Twelve gel cards stand loose in a heated block. Before a needle enters them they must all be pressed to one side of their slots, and let go again for the gripper.

Datum: middle of the block's top face, which is 152 x 75 mm; a plastic rim round it, level with the top, reaches x = ±80.5 and y = ±42.

- Slots run along y, 8.4 mm wide at 12.5 mm pitch, the first at x = -68.75. Their mouths flare by 1.2 mm a side.
- Cards are 6.6 mm thick, 72 mm long, and stand 9 mm out of the block.
- A solenoid plunger lies along x at y = 54, z = -17.5. Its end face, tapped M3, is at x = 52 and pulls 3 mm toward -x with 15 N.
- Everything passes an opening from x = -84.5 to 84.5 and y = -44 to 64.5.

About 1 N a card is enough. Warm, with saline splashes. 1,000 a year.

One pull must load twelve cards evenly although they vary, so each card gets its own spring. All twelve are cut with their frame from 1.5 mm stainless sheet, which resists saline, and need no assembly.

Each tooth is a leaf 1.5 mm wide and 66 mm long with a nose at its tip. At rest the nose stands 4.3 mm from the slot's middle, just outside the slot, so cards go in and out freely. The plunger moves it 3 mm. A seated card stops it after 1.9 mm, and the leaf bends the last 1.1 mm.

The force is 3 x 193,000 x 0.42 x 1.1 / 66³, about 1 N, with 110 MPa at the root. Twelve teeth take about 12 N of the solenoid's 15 N.

The frame slides just over the block's rim. A tab on its rear edge is folded down to meet the plunger's face. In the opening the frame keeps at least 2 mm at each side, at rest and pulled.

The model, in CadQuery:

```python
"""Card comb. When the magnet pulls, a springy tooth presses each card against the side of its slot.
Its underside is at z = 0, which lies 0.2 over the block's top face; x and y are the brief's."""

import cadquery as cq

THIN = 1.5
CARD_T = 6.6
BRACKET = (120, 55, 6)
BRACKET_Z = 8
SEAT_Z = BRACKET_Z + BRACKET[2]
INCUBATOR_Y = -78
BLOCK = (152, 75, 50)
SLOT_W = 8.4
SLOT_LEAD = 1.2
SLOT_PITCH = 12.5
SLOTS = 12
JACKET_WALL, HEATER_T = 3, 1.5
JACKET_H = JACKET_WALL + HEATER_T + BLOCK[2]
CLAMP_MAGNET, MAGNET_LIFT, COMB_STROKE = (30, 20, 24), 25, 3
PLUNGER_AT = (52, -24, SEAT_Z + MAGNET_LIFT + CLAMP_MAGNET[2] / 2)
TOOTH_W, TOOTH_L, TOOTH_NOSE, TOOTH_BEND = 1.5, 66, 1.5, 1.1  # a tooth of the comb presses its card with 1 N
CLEARANCE = {2.5: 2.9, 3: 3.4, 3.5: 3.9, 4: 4.5, 5: 5.5, 6: 6.6}


def block(x, y, z):
    """A box between two x, two y and two z."""
    size = [b - a for a, b in (x, y, z)]
    return cq.Workplane("XY", origin=(x[0], y[0], z[0])).box(*size, centered=False)


SLOT_X = [SLOT_PITCH * (k - (SLOTS - 1) / 2) for k in range(SLOTS)]
JACKET = BLOCK[0] + 2 * JACKET_WALL + 1, BLOCK[1] + 2 * JACKET_WALL + 1

x, y, z = PLUNGER_AT[0] + THIN, PLUNGER_AT[1] - INCUBATOR_Y, PLUNGER_AT[2] - SEAT_Z - JACKET_H - 0.2
nose, root = CARD_T - SLOT_W / 2 - TOOTH_BEND + COMB_STROKE, -BLOCK[1] / 2
flank, tip = nose + TOOTH_NOSE, root + TOOTH_L

plate = block(
    (-JACKET[0] / 2, JACKET[0] / 2 + COMB_STROKE),
    (-JACKET[1] / 2 - 1, JACKET[1] / 2 + 1),
    (0, THIN),
).edges("|Z").fillet(3)
tab = block((10, 40), (JACKET[1] / 2 - 1, y + 7), (0, THIN))
lug = (
    cq.Workplane("XZ", origin=(0, y - 7, 0))
    .moveTo(x, z - 6)
    .lineTo(x, -THIN)
    .tangentArcPoint((x - 2 * THIN, THIN), relative=False)
    .lineTo(30, THIN)
    .lineTo(30, 0)
    .lineTo(x - 2 * THIN, 0)
    .tangentArcPoint((x - THIN, -THIN), relative=False)
    .lineTo(x - THIN, z - 6)
    .close()
    .extrude(-14)
)
window = block(
    (SLOT_X[0] - SLOT_W / 2 - SLOT_LEAD, SLOT_X[-1] + flank + 2 * TOOTH_W + 0.5),
    (-BLOCK[1] / 2, BLOCK[1] / 2),
    (0, THIN),
).edges("|Z").fillet(1)
comb = plate.union(tab).union(lug).cut(window)

tooth = (
    cq.Workplane("XY")
    .polyline([(flank, root), (flank + TOOTH_W, root), (flank + TOOTH_W, tip), (nose, tip), (nose, tip - 3), (flank, tip - 6)])
    .close()
    .extrude(THIN)
)
for slot_x in SLOT_X:
    comb = comb.union(tooth.translate((slot_x, 0, 0)))

# Clearance hole for the plunger's M3 screw
screw_hole = cq.Workplane("YZ", origin=(x - THIN, y, z)).circle(CLEARANCE[3] / 2).extrude(THIN)
comb = comb.cut(screw_hole)

result = comb
```
